- Covers the drive that lifts a robot's arm sideways, so that cables, fingers and clothing don't catch on it.
- Datum: the drive's axis at its mounting face; everything below lies behind that face.
- Drive: 70 across, 57.5 long. Its plug leaves at the rear end toward the torso, reaches 40 mm from the axis, and must stay accessible with its cable.
- Bracket: a ring of 37.5 radius holds the drive, and its rear face is the datum. Two M4 screws come through it, 42 mm from the axis toward the torso and 20 mm above and below it, and reach 7 mm behind the face.
- The bracket's arm starts 55 mm from the axis, on the torso side. A fillet of 6.5 mm radius fills the corner between the arm and the ring's rear face, and starts 48.5 mm from the axis.
- No load but knocks. The cap comes off often for service.
- 16 a year, outdoors.

At 16 a year a mould is out of the question, and a deep shell with an open side suits powder printing in PA12: no supports, and tough enough for knocks.

The shell is a barrel with 2 mm walls and 38 mm outside radius, half a millimetre proud of the ring. That leaves 1 mm of air round the drive. It is 72 mm deep and closed at the back, with a 10 mm rounding where a hand or sleeve would catch. Toward the torso it stays open over its whole depth, so plug and cable need no hole of their own and the cap draws off past them. The open edge ends 47 mm from the axis, 8 mm short of the bracket's arm and 1.5 mm short of the fillet at its root.

Threads cut in nylon wouldn't last through repeated service, so each screw gets a brass insert 8 mm long. It sits in a boss 12 mm deep that merges with the wall. The holes are 5.6 mm wide for the usual M4 heat-set insert; at 5 mm they would be 0.6 mm too narrow for it. That leaves 2 mm of boss round them.

The part in CadQuery (millimetres):

```python
"""Shoulder cap. A smooth barrel over the roll drive, open toward the torso for its plug.

The drive's axis is the x axis, and its mounting face, the datum, is at x = 32. The cap runs back from there to x = -40; the torso lies toward -y.
"""

import math
import cadquery as cq

RING = {"Large": 62, "Medium": 52, "Small": 37.5, "Servo": 25}  # outside radius of the ring that holds each drive
SHOULDER_RING_X = 32
CAP_SCREWS, CAP_BACK, CAP_WALL = [(-42, -20), (-42, 20)], -40, 2
INSERT_L, INSERT_HOLE = 8, 5.6  # the usual M4 heat-set insert


def front(x):
    """The plane at x, with y and z as its axes."""
    return cq.Workplane("YZ", origin=(x, 0, 0))


def outline(plane, *circles):
    """A wire wrapped anticlockwise round circles (x, y, radius): 0 is a corner, and a negative radius a hollow."""
    runs = []
    for (x0, y0, r0), (x1, y1, r1) in zip(circles, circles[1:] + circles[:1]):
        way = math.atan2(y1 - y0, x1 - x0) - math.asin((r1 - r0) / math.hypot(x1 - x0, y1 - y0))
        out = cq.Vector(math.sin(way), -math.cos(way))
        runs.append((cq.Vector(x0, y0) + out * r0, cq.Vector(x1, y1) + out * r1))
    wire = plane.moveTo(runs[0][0].x, runs[0][0].y)
    for (_, end), (after, _) in zip(runs, runs[1:] + runs[:1]):
        wire = wire.lineTo(end.x, end.y)
        if (after - end).Length > 1e-6:
            wire = wire.tangentArcPoint((after.x, after.y), relative=False)
    return wire.close()


edge, radius = -47, RING["Small"] + 0.5
part = (
    outline(front(CAP_BACK), (0, 0, radius), (edge, 29, 0), (edge, -29, 0))
    .extrude(SHOULDER_RING_X - CAP_BACK)
    .faces("<X")
    .edges("not <Y")
    .fillet(10)
)
room = (
    outline(
        front(CAP_BACK + CAP_WALL),
        (0, 0, radius - CAP_WALL),
        (edge - 1, 29 - CAP_WALL, 0),
        (edge - 1, CAP_WALL - 29, 0),
    )
    .extrude(SHOULDER_RING_X - CAP_BACK)
    .faces("<X")
    .edges("not <Y")
    .fillet(10 - CAP_WALL)
)
part = part.cut(room)
for y, z in CAP_SCREWS:
    boss = outline(front(SHOULDER_RING_X), (y, z, 4.8), (y + 0.5, 1.25 * z, 4.3))
    part = part.union(boss.extrude(-INSERT_L - 4))
holes = front(SHOULDER_RING_X).pushPoints(CAP_SCREWS).circle(INSERT_HOLE / 2).extrude(-(INSERT_L + 2))

result = part.cut(holes)
```
